Between a robot's ankle servo and its flat sole we need a part that fixes one to the other, 600 a year. Take the ankle's roll axis, which runs fore and aft, as datum. The servo's case lies on its side, pointing outward: 20 mm high, 40.4 mm between its front and rear faces. Each face has M2 threads at 21.5 mm outward, 7 mm above and below the axis, and at 28.5 mm level with it. The sole's upper face is 14 mm below the axis, with holes for countersunk M2 screws at 15.5 and 27.5 mm outward, ±11 mm fore and aft. A 20 mm horn turns on the axis, and a bracket 49 mm wide inside rolls 30° each way over the case. The servo can stall at 1.47 N m, and a loose foot makes the robot wobble.

Only 4 mm lies between sole and servo, so thin sheet is the natural choice. A 1.5 mm base leaves 2.5 mm above it for M2 nuts and screw ends. The part is laser cut from aluminium, with a tab bent up at the front and at the rear, 40.8 mm apart inside to allow for coat and bending scatter.

The tabs end 4 mm above the axis and use the two lower threads in each face. Those are 9.9 mm apart, so a stalled ankle puts 735 / 9.9 = 74 N on each screw. The screws are countersunk, in holes drilled in a jig after bending, because their cones leave no play. The part is 21 mm long and starts 11.5 mm from the axis, 1.5 mm clear of the horn. At the sole, the two rows 12 mm apart turn the same torque into about 1470 / (2 × 12) = 61 N a screw.

CAD program (CadQuery, mm):

```python
"""Foot mount. The origin is the ankle roll servo's."""

import cadquery as cq

SHEET = 1.5  # frame; every inside bend radius is one thickness
M2_CLEAR = 2.4
COUNTERSINK = 4.8
SUNK_HOLE = 2.8
SERVO_HEIGHT = 40.4
SEAT = SERVO_HEIGHT + 0.4  # inside a bent bracket: room for the coat and for the brake's scatter; the screws draw its walls in
DISC_CIRCLE = 14
FIX_CENTRE = 21.5
FIX_END = (FIX_CENTRE + DISC_CIRCLE / 2, 0)
FIX_RIGHT = (FIX_CENTRE, -DISC_CIRCLE / 2)
ANKLE_HEIGHT = 15.5
MOUNT_FROM, MOUNT_TO, MOUNT_TOP = 11.5, 32.5, 4
SOLE_OUT = 15.5
SOLE_SCREW_PITCH, SOLE_SCREW_SPAN = 12, 22


def countersinks(body, wall, points):
    """From the underside of a wall. They are drilled in a jig after bending, and their cones locate the piece without play."""
    return body.copyWorkplane(wall).pushPoints(points).cskHole(SUNK_HOLE, COUNTERSINK, 90, depth=SHEET)


MOUNT_SCREWS = [FIX_RIGHT, FIX_END]
SOLE_SCREWS = [(x, y * SOLE_SCREW_SPAN / 2) for x in (0, SOLE_SCREW_PITCH) for y in (-1, 1)]

middle, length, floor = (MOUNT_FROM + MOUNT_TO) / 2, MOUNT_TO - MOUNT_FROM, SHEET - ANKLE_HEIGHT
width = SEAT + 2 * SHEET

inside = (
    cq.Workplane("XY", origin=(middle, 0, floor + SHEET))
    .box(length, SEAT, MOUNT_TOP - floor - SHEET, centered=(True, True, False))
    .edges("|X and <Z")
    .fillet(SHEET)
)
mount = (
    cq.Workplane("XY", origin=(middle, 0, floor))
    .box(length, width, MOUNT_TOP - floor, centered=(True, True, False))
    .edges("|X and <Z")
    .fillet(2 * SHEET)
    .cut(inside)
    .edges("|Y and >Z")
    .fillet(1)
)
mount = (
    mount.copyWorkplane(cq.Workplane("XY", origin=(SOLE_OUT, 0, floor)))
    .pushPoints(SOLE_SCREWS)
    .circle(M2_CLEAR / 2)
    .cutBlind(SHEET)
)
mount = countersinks(mount, cq.Workplane("XZ", origin=(0, -width / 2, 0)), MOUNT_SCREWS)
mount = countersinks(mount, cq.Workplane("ZX", origin=(0, width / 2, 0)), [(z, x) for x, z in MOUNT_SCREWS])

result = mount
```
